A paper band filter for grinding coolant has two side plates and needs a cover between them. A magnetic separator is lowered into the filter from above and must be able to come out again.

Datum: the foot of the filter's nose at the left side plate's outer face; x across, y toward the paper roll, z up, in mm.
- The side plates' inner faces are at x = 3 and 617.
- Their upper edges run in (y, z) from (600, 350) down to (600, 295), forward to (285, 295) and down to (285, 189).
- Behind y = 600 a loose lid closes the paper box; the cover forms that box's front.
- The separator takes up x from 232 to the right-hand side plate, where its inlet pipe passes out through a slot that is open at the plate's upper edge (y 317 to 383), and y up to 470.
- Water-based coolant splashes the underside. No load.
- Forty a year.

The cover has to close the filter round a unit that lifts straight out. I fold it from one 2 mm sheet of S235 with two bends, so that its outer face lies flush with the side plates' edges. It is 614 mm wide, which fills the space between them, and is welded to both. That also ties the plates together.

The rear upstand, 55 mm high, is the front of the paper box. The front drop, 106 mm high, closes the filter down to z 189 beside the separator.

For the separator I cut away everything from x = 230 to the right-hand edge and forward of y = 475. This leaves 2 mm beside the unit and 5 mm behind it. Because the cut is open at the right, the inlet pipe can come up with the unit.

What remains is an L: a full-width strip 125 mm deep and an arm 227 mm wide. The laser cuts it flat before folding, and coating follows welding.

The part in FreeCAD (millimetres):

```python
"""Filter cover."""

import FreeCAD as App
import Part
from FreeCAD import Vector

SHEET, PLATE = 2, 3
FILTER_W = 620
FILTER_STEPS = [(855, 0), (855, 350), (600, 350), (600, 295), (285, 295), (285, 189)]
SEPARATOR_X = (255, 565)
SEPARATOR_Y = (160, 470)
SEPARATOR_TOP = 302


def bend_edges(shape, corners):
    """The edges along X through corners (y, z)."""
    centres = [Vector(FILTER_W / 2, y, z) for y, z in corners]
    return [e for e in shape.Edges if any((e.CenterOfMass - c).Length < 0.01 for c in centres)]


# A sheet folded along the last steps, with inside radii of one thickness
(back, top), (_, step), (front, _), (_, bottom) = FILTER_STEPS[2:]
corners = [
    (back, top),
    (back, step),
    (front, step),
    (front, bottom),
    (front + SHEET, bottom),
    (front + SHEET, step - SHEET),
    (back + SHEET, step - SHEET),
    (back + SHEET, top),
]
points = [Vector(PLATE, y, z) for y, z in corners]
profile = Part.Face(Part.makePolygon(points + points[:1]))
cover = profile.extrude(Vector(FILTER_W - 2 * PLATE, 0, 0))

inside = [(back, step), (front + SHEET, step - SHEET)]
outside = [(front, step), (back + SHEET, step - SHEET)]
cover = cover.makeFillet(SHEET, bend_edges(cover, inside))
cover = cover.makeFillet(2 * SHEET, bend_edges(cover, outside))

separator_x = SEPARATOR_X[0] - 25
separator = Part.makeBox(FILTER_W - separator_x, SEPARATOR_Y[1] + 5, SEPARATOR_TOP, Vector(separator_x, 0, 0))

result = cover.cut(separator).removeSplitter()
Part.show(result)
```
